This piece joins a vehicle's chassis to the frame above it. Coordinates are from the vehicle's centre, x lengthwise.

- Below: chassis walls at y ±196 and x ±386, and pillars with M10 threads at (±135, ±300) and (±405, ±110). Dowels, 5 mm, at (±386, 130).
- Above: posts, 40 x 80, welded at x ±43 and ±517, y ±321.5. They bring 4.5 kN in all. Rails, 8 mm thick and on edge, join them along y ±359.
- M5 screws from above: (±78, ±233), (±170, ±218), (±400, ±218), (±597, ±220).
- Screws underneath, to be reached through it with a 12 mm driver: (±555, ±80), (±582, ±80), (±555, ±120), (±555, ±300), (-560, ±36).
- Electrics underneath need hand access around x ±230. Cables rise at x ±445, within y ±60.
- Skin, inside: x ±615, y ±363, corners R46.

200 a year.

Everything here is a position in one plane, so a single laser-cut sheet holds all of it true. It is 5 mm S235: weldable to the posts, and thick enough for M5 threads one diameter long, without nuts. The walls and pillars below hold it up, and the rails stiffen its long edges.

The outline is 1228 x 724 mm, 1 mm inside the skin. Two hatches of 290 x 380 mm open the electrics to a hand and save about 9 kg. Two openings of 50 x 140 mm pass the cables.

Locating is left to the dowels. One fits a 5.3 mm hole, the other a slot 9 mm long, so an error in their spacing can't jam the frame. The pillar screws therefore get loose 12 mm holes. Holes of 14 mm let the driver down to the screws underneath.

The part in build123d (millimetres):

```python
"""Deck. A straight driver reaches the screws underneath through its 14 mm holes."""

from build123d import *

HALF_L, HALF_W, CORNER = 617, 365, 48
SKIN = 2
SLOT_HIGH = 217
PLATE = 8
GAUGE = 3
DECK_Z, DECK_T = SLOT_HIGH, 5
DECK_TOP = DECK_Z + DECK_T
BULKHEAD_X = 390
PILLARS = [(e * x, s * y) for x, y in ((135, 300), (405, 110)) for e in (1, -1) for s in (1, -1)]
DOWEL_D = 5
DOWEL_X = BULKHEAD_X - PLATE / 2
DOWEL_Y = 130
SHELF_SCREW_X = 555
SHELF_SCREW_Y = (-300, -120, 120, 300)
TAB_SCREW_X = 597
TAB_Y = 220
DRIVER_HOLE = 14
HATCH_X, HATCH, RISER_X, RISER = 230, (290, 380), 445, (50, 140)
TIE_BAR_X = (170, 400)
TIE_BAR_HALF = 200
STAND_HALF = 62
STAND_SCREW_X = (555, 582)
STAND_Y = STAND_HALF + 18
CHARGE_X = 596
CHARGE_FOOT = 48
CONTROL_TRAY = (176, 430)
UP = (0, 0, 1)
BELOW = (Align.CENTER, Align.CENTER, Align.MAX)
BOTH = (1, -1)


def facing(way, points):
    """A place at each point, with its z along way."""
    return [Location(Plane(point, z_dir=way)) for point in points]


def corners(size, z=0, x=0, y=0):
    """The corners of a rectangular hole pattern; two holes if one size is 0."""
    return list(dict.fromkeys((x + a * size[0] / 2, y + b * size[1] / 2, z) for a in BOTH for b in BOTH))


def holes(way, points, d, depth):
    """Holes into the face that looks along way."""
    with Locations(*facing(way, points)):
        Cylinder(d / 2, depth, align=BELOW, mode=Mode.SUBTRACT)


def footprint(inset, mode=Mode.ADD, room=0):
    RectangleRounded(2 * (HALF_L - inset), 2 * (HALF_W - inset - room), CORNER - inset, mode=mode)


STAND_SCREWS = [(x, s * STAND_Y) for x in STAND_SCREW_X for s in BOTH]
CHARGE_SCREWS = [(CHARGE_FOOT - 12, s * 36) for s in BOTH]


def tray_screws(size, z=0, x=0):
    return corners((size[0] - 20, size[1] + 36), z, x)


def tie_bar_screws(z, x=0):
    return corners((0, 2 * TIE_BAR_HALF + 36), z, x)


TIE_BAR_SCREWS = [point for e in BOTH for x in TIE_BAR_X for point in tie_bar_screws(DECK_TOP + GAUGE, e * x)]

below = [(e * x, y) for e in BOTH for x, y in STAND_SCREWS + [(SHELF_SCREW_X, y) for y in SHELF_SCREW_Y]] + [(x - CHARGE_X, y) for x, y in CHARGE_SCREWS]
with BuildPart() as deck:
    with BuildSketch():
        footprint(SKIN + 1)
        with GridLocations(2 * HATCH_X, 0, 2, 1):
            RectangleRounded(*HATCH, 12, mode=Mode.SUBTRACT)
        with GridLocations(2 * RISER_X, 0, 2, 1):
            RectangleRounded(*RISER, 12, mode=Mode.SUBTRACT)
        with Locations((-DOWEL_X, DOWEL_Y)):  # one dowel in a slot, the other in a hole
            SlotOverall(DOWEL_D + 4, DOWEL_D + 0.3, mode=Mode.SUBTRACT)
    extrude(amount=DECK_T)
    holes(UP, [(DOWEL_X, DOWEL_Y, DECK_T)], DOWEL_D + 0.3, DECK_T)
    holes(UP, [(x, y, DECK_T) for x, y in PILLARS], 12, DECK_T)
    holes(UP, [(x, y, DECK_T) for x, y in below], DRIVER_HOLE, DECK_T)
    holes(UP, tray_screws(CONTROL_TRAY, DECK_T) + corners((2 * TAB_SCREW_X, 2 * TAB_Y), DECK_T) + [(x, y, DECK_T) for x, y, _ in TIE_BAR_SCREWS], 5, DECK_T)

result = deck.part
```
